Please design the fixed half of a drone's folding arm joint. One part serves all four arms, so 400 a year.

Datum: the hinge point on the arm's axis, x outward, z along the hinge pin. The frame's face is at x -44, with M4 screws at z ±12 and 3 mm dowels at y -5.5, z ±7.5. The pin stands at y 15. It is 6 mm in diameter with a 9 mm head, which must pass through on the +z side. The moving half has a lug on the pin that measures 22 mm over its bush flanges, and a flat at y -8 that must come to rest when the arm is open.

A screwed sleeve with an internal cone, at 8° to the axis, then locks both halves. The cone's radius is 17.5 mm at x 15 and it narrows outward; by x 25 the sleeve's thread begins. The moving half has the same cone, but 0.05 mm smaller in radius, so that the sleeve bears on the fixed half first. A 10 mm cable liner runs in along the axis.

The rotor lifts up to 78 N at x 396. Rain and dust.

Two things meet here: a hinge at y 15 and a lock on the other side of the axis. I mill both in one piece of 7075-T6, because their relative position decides how the arm lines up.

Two ears hold the pin, 22.2 mm apart, which leaves the lug 0.2 mm of play. One is bored 6 mm and the other 9 mm for the head, and they are reamed in line.

Opposite them a tongue reaches out to x 24. Its flat at y -8 stops the arm, 23 mm from the pin, and its back is milled to the sleeve's 8° cone. If the tongue alone carried 78 N x 404 mm = 31.5 N m, its modulus of about 650 mm³ would give some 50 MPa, and the ears help.

The tongue ends 1 mm short of the sleeve's thread. If its cone is only 0.05 mm small in radius, the sleeve must run 0.36 mm further in to grip. On a tongue that reached x 25, the thread would strike the end first, and the arm wouldn't be locked. Even so, the tongue's cone must be less than 0.05 mm small in radius, or the sleeve seats on the moving half's cone and leaves the tongue loose.

Behind, an 18 x 36 mm shank leads to the frame. The M4 heads sit deep in 8 mm counterbores, 6 mm from the foot, so short screws do. A 12 mm bore clears the liner.

The model, in build123d:

```python
"""Arm root. Fixed half of the fold: two ears for the pin, and a tongue that stops the arm and that the sleeve clamps."""

import math
from build123d import *

M4_CLEAR = 4.5
DOWEL_D = 3
PIN_D = 6
PIN_OFFSET = 15
PIN_HEAD_D = 9
BUSH_FLANGE = 1
LUG_HALF = 10
EAR_R = 7
EAR_CORNER = 6
END_PLAY = 0.2
LOCK_R, LOCK_FLAT, LOCK_CONE, CONE_START, TONGUE_END, TONGUE_HALF = 17.5, 8, 8, 15, 24, 12  # the tongue ends 1 short of the sleeve's thread
CABLE_BORE = 12
ROOT_FACE, ROOT_SHOULDER, ROOT_FOOT, ROOT_HALF, ROOT_SHANK, ROOT_R = -8.4, -15, -44, 18, 9, 4
ROOT_SCREW, ROOT_CBORE, ROOT_GRIP = 12, 8, 6
ROOT_DOWELS = [(-5.5, -7.5), (-5.5, 7.5)]
DOWEL_HOLE = 5


def tan(angle):
    return math.tan(math.radians(angle))


ALONG_X = Rot(0, 90, 0)
EARS = [(-ROOT_HALF, -LUG_HALF - BUSH_FLANGE), (LUG_HALF + BUSH_FLANGE + END_PLAY, ROOT_HALF)]


def polygon(points):
    """A polygon that faces up, whichever way round its points run."""
    area = sum(a[0] * b[1] - a[1] * b[0] for a, b in zip(points, [*points[1:], points[0]]))
    return Face(Wire.make_polygon([(*p, 0) for p in (points if area > 0 else points[::-1])]))


def turned(points, axis=Axis.Z):
    """A solid of revolution from (radius, place along the axis) points."""
    with BuildPart() as part:
        with BuildSketch(Plane.XZ) as profile:
            add(polygon(points if axis == Axis.Z else [(along, r) for r, along in points]))
        revolve(profile.sketch, axis)
    return part.part


def block(xs, ys, zs):
    return Solid.make_box(xs[1] - xs[0], ys[1] - ys[0], zs[1] - zs[0], Plane((xs[0], ys[0], zs[0])))


def peg(frame, d, start, end):
    """A cylinder along a frame's z."""
    return Solid.make_cylinder(d / 2, end - start, Plane(frame * Pos(0, 0, start)))


def blind_hole(d, depth):
    """Along +z, with the drill's point."""
    return turned([(0, 0), (d / 2, 0), (d / 2, depth), (0, depth + 0.3 * d)])


def root_shank():
    with BuildSketch() as outline:
        RectangleRounded(2 * ROOT_SHANK, 2 * ROOT_HALF, ROOT_R)
    return outline.sketch


def root_head():
    with BuildSketch() as outline:
        add(polygon([(-ROOT_HALF, -ROOT_HALF), (PIN_OFFSET + EAR_R, -ROOT_HALF), (PIN_OFFSET + EAR_R, ROOT_HALF), (-ROOT_HALF, ROOT_HALF)]))
        fillet(outline.vertices().group_by(Axis.X)[0], 2 * ROOT_R)
    return outline.sketch


def cone_r(x):
    """The radius of the lock's cone."""
    return LOCK_R - (x - CONE_START) * tan(LOCK_CONE)


pin = Pos(0, PIN_OFFSET, 0)
with BuildPart() as part:
    extrude(Plane.YZ.offset(ROOT_FOOT) * root_shank(), ROOT_SHOULDER - ROOT_FOOT)
    extrude(Plane.YZ.offset(ROOT_SHOULDER) * root_head(), ROOT_FACE - ROOT_SHOULDER)
    for low, high in EARS:
        with BuildSketch(Plane.XY.offset(low)) as ear:
            with Locations((EAR_R, PIN_OFFSET)):
                Rectangle(EAR_R - ROOT_FACE, 2 * EAR_R, align=(Align.MAX, Align.CENTER))
            fillet(ear.vertices().group_by(Axis.X)[-1], EAR_CORNER)
        extrude(ear.sketch, high - low)
    tongue = turned([(0, ROOT_FACE), (LOCK_R, ROOT_FACE), (LOCK_R, CONE_START), (cone_r(TONGUE_END), TONGUE_END), (0, TONGUE_END)], Axis.X)
    add(tongue & block((-50, 50), (-50, -LOCK_FLAT), (-TONGUE_HALF, TONGUE_HALF)))
    add([peg(pin, PIN_D, *EARS[0]), peg(pin, PIN_HEAD_D, *EARS[1]), peg(ALONG_X, CABLE_BORE, ROOT_FOOT, ROOT_FACE)], mode=Mode.SUBTRACT)
    for z in (-ROOT_SCREW, ROOT_SCREW):
        add([peg(Pos(0, 0, z) * ALONG_X, M4_CLEAR, ROOT_FOOT, ROOT_FACE), peg(Pos(0, 0, z) * ALONG_X, ROOT_CBORE, ROOT_FOOT + ROOT_GRIP, ROOT_FACE)], mode=Mode.SUBTRACT)
    add([Pos(ROOT_FOOT, y, z) * ALONG_X * blind_hole(DOWEL_D + 0.03, DOWEL_HOLE) for y, z in ROOT_DOWELS], mode=Mode.SUBTRACT)

result = part.part
```
